- Carries a robot's drive wheel and turns it: torque enters from a moulded gear at one end and leaves through a moulded wheel hub at the other.
- Positions along the axis, from the gear case's inner face, outward positive, in mm.
- Two ball bearings with 4 mm bores, at −2.4 to 1.6 and −11.5 to −7.5.
- Gear teeth: 10 to 14.2. A lid closes the case at 14.5. The gear's socket can take any shape up to 7 across.
- Hub core: −17.5 to −11.5, 8 across; its hole can be shaped to suit. Beyond it the wheel well's wall stands at −20.
- The axle is pushed in from the gear's end, through the nearer bearing; the other is pressed on from the hub's end. The wheel goes on last and must come off again.
- Peak 0.4 N m; the gear also pushes sideways with 42 N.
- Damp floors.
- 300,000 a year, two per robot.

Both ends need a shape that carries torque, and at 300,000 a year turning and milling them would waste time and steel. Cold heading forms both from wire; zinc protects the steel from damp.

The shank is 4 mm, to suit the bearings. The gear's 42 N acts 12.5 mm outside the nearer bearing, a moment of 525 N mm, which gives about 84 MPa of bending.

A hexagon head, 6 mm across flats and 2.5 mm high, sits in the gear and ends flush with its teeth at 14.2.

The hub end is a 3 mm square. Its rounded corners measure 3.87 mm across, so it passes through the 4 mm bearings. At 0.4 N m it sees about 400 / (0.208 x 27) = 71 MPa of shear.

Beyond the hub a 2.3 mm groove takes a clip, with 0.3 mm of end play, so the wheel can be removed. Heading cannot form this groove; it is turned in afterwards, before the zinc.

DIN 6799 gives the 2.3 clip to shafts of 3 to 4 mm. The tip is therefore 3 mm, level with the square's flats, and leaves the clip a shoulder of (3 - 2.3) / 2 = 0.35 mm; a tip of 2.85 mm would leave only 0.275 mm. The square runs up to the groove, and the round tip begins beyond it.

The part in OpenSCAD (millimetres):

```openscad
// Axle. Headed from wire: a hexagon head in the gear and a square in the hub. A groove for DIN 6799 2.3 is turned in afterwards.

$fn = 96;

TYRE_WIDTH = 17;
WHEEL_LAYERS = [1.9, 4.6, 7.3, 10];
LAST_FACE = 4.2;
COLLAR = 11.5;
AXLE_D = 4;
AXLE_HEAD = [6, 2.5];
AXLE_SQUARE = [3, 0.45];
AXLE_GROOVE = 2.3;
END_PLAY = 0.3;
AXLE_TIP_D = 3;  // level with the square's flats; the least for this clip
AXLE_HEAD_Z = WHEEL_LAYERS[3] + LAST_FACE - AXLE_HEAD[1];
HUB_FACE = -0.5 - TYRE_WIDTH;
eps = 0.01;

module rounded_square(side, r) {
    offset(r = r) offset(delta = -r) square(side, center = true);
}

module hexagon(across_flats) {
    circle(d = across_flats / cos(30), $fn = 6);
}

module pad(z0, z1) {
    translate([0, 0, z0]) linear_extrude(z1 - z0) children();
}

head = AXLE_HEAD_Z;
clip = HUB_FACE - END_PLAY;
r = AXLE_D / 2;
tip = AXLE_TIP_D / 2;
groove = AXLE_GROOVE / 2;

union() {
    rotate_extrude() polygon([
        [0, clip - 1.65],
        [tip - 0.2, clip - 1.65],
        [tip, clip - 1.45],
        [tip, clip - 0.65],
        [groove, clip - 0.65],
        [groove, -COLLAR],
        [r, -COLLAR],
        [r, head + eps],
        [0, head + eps]
    ]);
    // the groove parts it from the round tip
    pad(clip, -COLLAR + eps) rounded_square(AXLE_SQUARE[0], AXLE_SQUARE[1]);
    pad(head, head + AXLE_HEAD[1]) hexagon(AXLE_HEAD[0]);
}
```
